This part carries one end of a robot's hinged brush head. Datums are the pivot's axis and the vertical outer face, beside which the head's arm swings. Into that face go a bush of 10 mm outside diameter on the axis, whose 15 mm flange stands 1 mm proud of the face, an 8 mm stop pin 24 mm behind it, and an edge sensor 48 mm behind it, with M3 screws 12.5 mm above and below and its lead between them. A cross bar lies 18 mm above the axis. Behind the axis / inboard of the face, it has M6 screws at 62/29.5 and 80/37.5, and 4 mm dowels at 60/39.5 and 81/27.5. A track turns 89 mm behind the axis. Heads must interchange, and the head's spring pin must find its bush unaided; it is 8 mm thick, has a 0.5 mm chamfer at its tip and reaches 6.5 mm inboard of the face. Hitting an obstacle with one end of the head pushes the pivot back with 330 N. 600 a year, half for each side.

Interchangeable heads need the pivot placed by dowels, not by screws in clearance holes. Bush, pin and dowel holes therefore belong in one solid piece, milled from 6061-T6.

I make it 36 mm high with the pivot at mid-height, and put a dowel hole and a dowel slot in both the top and bottom faces. Turned over, the same block fits the other side. The front dowel has a reamed hole. The rear one has a 5 × 4.03 mm slot that points at the front one, so a small error in their distance does not jam it.

The 330 N acts at the outer face, 39.5 mm outboard of the front dowel. If the dowels alone resist it, the rear one, 24 mm away, sees about 540 N, or 43 MPa of shear. An 8 mm ramp on the outer front corner pushes the spring pin back as the head slides on. If it lifted the pin only to the face, the pin would catch on the bush's flange, which stands 1 mm higher with a square rim that the pin's 0.5 mm chamfer can't climb. So the ramp ends in a crest as high as the flange and 0.5 mm ahead of its rim, and the pin slides from one onto the other and springs into the bush. The crest pushes the pin back 7.5 mm, within its 8 mm of travel, and clears the head's arm as the flange does. The face behind the crest is milled from the outer side, which leaves the corner between them square and the flange's seat flat. The rear end stops 87 mm behind the axis, clear of the track.

The part in build123d (millimetres):

```python
"""Mount block. Drawn for the right side about the pivot's height; the left one lies upside down.
x runs outward from the robot's middle, with the outer face at 284.5; y runs forward, with the pivot's axis at 346."""

import math
from functools import cache
from build123d import *

SENSOR_HOLES = 25
SENSOR_Y = 298
CABLE_HOLE = 6
PIVOT_Y = 346
PIVOT_D = 8
MOUNT_X, MOUNT_Y, MOUNT_H, MOUNT_SCREWS = (240, 262, 284.5), (259, 282, 363), 36, ((247, 266), (255, 284))
BUSH, STOP_PIN_BACK, PIN_DEEP = (10, 10, 15, 1), 24, 14  # outside, length, flange and its thickness
DOWEL, DOWELS, DOWEL_DEEP = (4, 20), ((257, 265), (245, 286)), 8  # locate each mount block on the cross bar
DOWEL_SLOT = (5, 4.03)  # the rear dowel stands in a slot that points at the front one: length and width
MOUNT_RAMP, CREST_GAP = 8, 0.5  # a ramp lifts the head's spring pin to a crest as high as the bush's flange, and that far ahead of its rim
PITCH = {3: 0.5, 4: 0.7, 5: 0.8, 6: 1, 8: 1.25, 10: 1.5}
CLEAR = {3: 3.4, 4: 4.5, 5: 5.5, 6: 6.6, 8: 9}
ON_PIN = 0.03
SLIP = 0.02  # play of the front dowel in its reamed hole
LEAD_IN = 0.5  # chamfer on shafts, seats and bores
SIDES = (-1, 1)
RIGHT = (1, 0, 0)
UP = (0, 0, 1)


def at(x, y, z, axis=UP, across=None):
    """A place whose z points along axis."""
    return Plane((x, y, z), x_dir=across or (UP if abs(Vector(axis).X) > 0.01 else RIGHT), z_dir=axis).location


def outline(corners):
    """A face through corners (x, y) or (x, y, radius)."""
    with BuildSketch(mode=Mode.PRIVATE) as shape:
        Polygon(*[c[:2] for c in corners], align=None)
        for x, y, *radius in corners:
            if radius and radius[0]:
                fillet(shape.vertices().sort_by_distance((x, y, 0))[0], radius[0])
    face = shape.face()
    return face if face.normal_at().Z > 0 else -face


def turned(profile):
    """A solid of revolution about z through corners (r, z)."""
    with BuildPart(mode=Mode.PRIVATE) as solid:
        with BuildSketch(Plane.XZ):
            add(outline(profile))
        revolve(axis=Axis.Z)
    return solid.part


def steps(z, *sections, lead=LEAD_IN):
    """Corners (r, z) of a stepped shaft or bore from z on: each section is a diameter and where it ends. Outside corners get a lead-in."""
    corners, radii = [], [0, *(d / 2 for d, _ in sections), 0]
    for before, (d, end), after in zip(radii, sections, radii[2:]):
        r, way = d / 2, math.copysign(1, end - z)
        corners += [(r - lead, z), (r, z + way * lead)] if lead and r - before > lead else [(r, z)]
        corners += [(r, end - way * lead), (r - lead, end)] if lead and r - after > lead else [(r, end)]
        z = end
    return corners


def shaft(z, *sections, lead=LEAD_IN):
    return turned([(0, z), *steps(z, *sections, lead=lead), (0, sections[-1][1])])


def bore(z, *sections):
    """The room of a stepped bore that opens at z and narrows inward, with a lead-in at each step."""
    corners, start = [], z
    for d, end in sections:
        way = math.copysign(LEAD_IN, end - z)
        wide = corners and corners[-1][0] < d / 2 + LEAD_IN + 1e-6
        corners += ([(corners[-1][0], z)] if wide else [(d / 2 + LEAD_IN, z)])[bool(wide):] + [(d / 2, z + way), (d / 2, end)]
        z = end
    return turned([(0, start), *corners, (0, z)])


@cache
def tapped(d, depth, pitch=None):
    """A blind tapped hole below z = 0, drilled three pitches deeper."""
    pitch = pitch or PITCH[d]
    return shaft(0, (d, -depth), (round(d - pitch, 1), -depth - 3 * pitch), lead=0)


@cache
def drilled(d, depth):
    """A plain hole below z = 0."""
    return shaft(0, (d, -depth), lead=0)


def mount_outline():
    (inner, step, outer), (rear, wing, front) = MOUNT_X, MOUNT_Y
    crest, crest_rear = outer + BUSH[3], PIVOT_Y + BUSH[2] / 2 + CREST_GAP
    return [(inner, rear, 2), (step, rear, 2), (step, wing, 7), (outer, wing, 2), (outer, crest_rear), (crest, crest_rear), (crest, front - MOUNT_RAMP, 1), (crest - MOUNT_RAMP, front, 2),
            (step + 4, front, 2), (inner, SENSOR_Y + 12, 10)]


MOUNT_SEATS = [(BUSH[0], PIN_DEEP, at(MOUNT_X[2], PIVOT_Y, 0, RIGHT)), (PIVOT_D - ON_PIN, PIN_DEEP, at(MOUNT_X[2], PIVOT_Y - STOP_PIN_BACK, 0, RIGHT)),
               *((DOWEL[0] + SLIP, DOWEL_DEEP + 2, at(*DOWELS[1], end * MOUNT_H / 2, (0, 0, end))) for end in SIDES)]  # reamed holes: diameter, depth and place
MOUNT_SLOTS, MOUNT_SLOT_DEEP = [at(*DOWELS[0], end * MOUNT_H / 2, (0, 0, end), Vector(DOWELS[1]) - Vector(DOWELS[0])) for end in SIDES], DOWEL_DEEP + 1

face = lambda y, z=0: at(MOUNT_X[2], y, z, RIGHT)
with BuildPart() as block:
    with BuildSketch():
        add(outline(mount_outline()))
    extrude(amount=MOUNT_H / 2, both=True)
    with Locations(*MOUNT_SCREWS):
        Hole(CLEAR[6] / 2)
    for d, depth, place in MOUNT_SEATS:
        with Locations(place):
            add(bore(0, (d, -depth)), mode=Mode.SUBTRACT)
    for place in MOUNT_SLOTS:
        with BuildSketch(Plane(place)):
            SlotOverall(*DOWEL_SLOT)
        extrude(amount=-MOUNT_SLOT_DEEP, mode=Mode.SUBTRACT)
        chamfer([e for e in block.edges() if (e.center() - place.position).length < DOWEL_SLOT[0] / 2 + 0.1], LEAD_IN)
    with Locations(face(SENSOR_Y)):
        add(drilled(CABLE_HOLE + 1, MOUNT_X[2] - MOUNT_X[0]), mode=Mode.SUBTRACT)
    with Locations(*[face(SENSOR_Y, end * SENSOR_HOLES / 2) for end in SIDES]):
        add(tapped(3, 7), mode=Mode.SUBTRACT)

result = block.part
```
